Each side skirt of a cleaning robot needs a yielding lower edge, so that a shoe or the edge of a mat meets something soft. Two per machine makes 3,000 a year, and left and right should be the same piece.

The skirt is 411 mm long and its inner face is flat; take its front end as the datum. Its lower edge is 38 mm above the floor. The soft edge should reach down to about 28 mm. Inside, ribs begin 53 mm above the floor, and at the rear the skirt closes with a rounded end wall whose inner side is 407 mm from the datum. Cleaners lift the skirts off by hand to change brushes, and the edge must come away with them. Floors are wet with detergent.

The face is flat and straight, so a plain strip will do, and no mould is needed. It is die-cut from 3 mm EPDM sheet, which stands the detergent and folds under a shoe. A plain rectangle has no hand, so one piece serves both sides.

The strip is 24 mm high. Set with its lower edge 28 mm above the floor, it hangs 10 mm below the skirt and has 14 mm of height for the bond. Its top, at 52 mm, ends 1 mm under the ribs.

It is 391 mm long and sits 10 mm in from each end of the skirt. At the rear that keeps it clear of the rounded end wall. The corners have a radius of 1 mm. It is taped to the skirt, so it leaves with it when the brushes are changed. Ordinary acrylic tape peels from EPDM, the more so in the wet, so the strip's bonded side is first cleaned and coated with the tape maker's primer for EPDM.

CAD program (CadQuery, mm):

```python
"""Skirt lip, drawn flat about its own centre: x runs along the skirt, y over the strip's height, z through its thickness.
On the skirt, the centre sits 205.5 behind the skirt's front end and 40 above the floor."""

import cadquery as cq

BUMPER_END = -402
SKIRT_END = 10
LIP_Z, LIP_T = (28, 52), 3

SKIRT_START = BUMPER_END + 1

result = (
    cq.Workplane("XY")
    .rect(SKIRT_END - SKIRT_START - 20, LIP_Z[1] - LIP_Z[0])
    .extrude(LIP_T)
    .edges("|Z")
    .fillet(1)
)
```
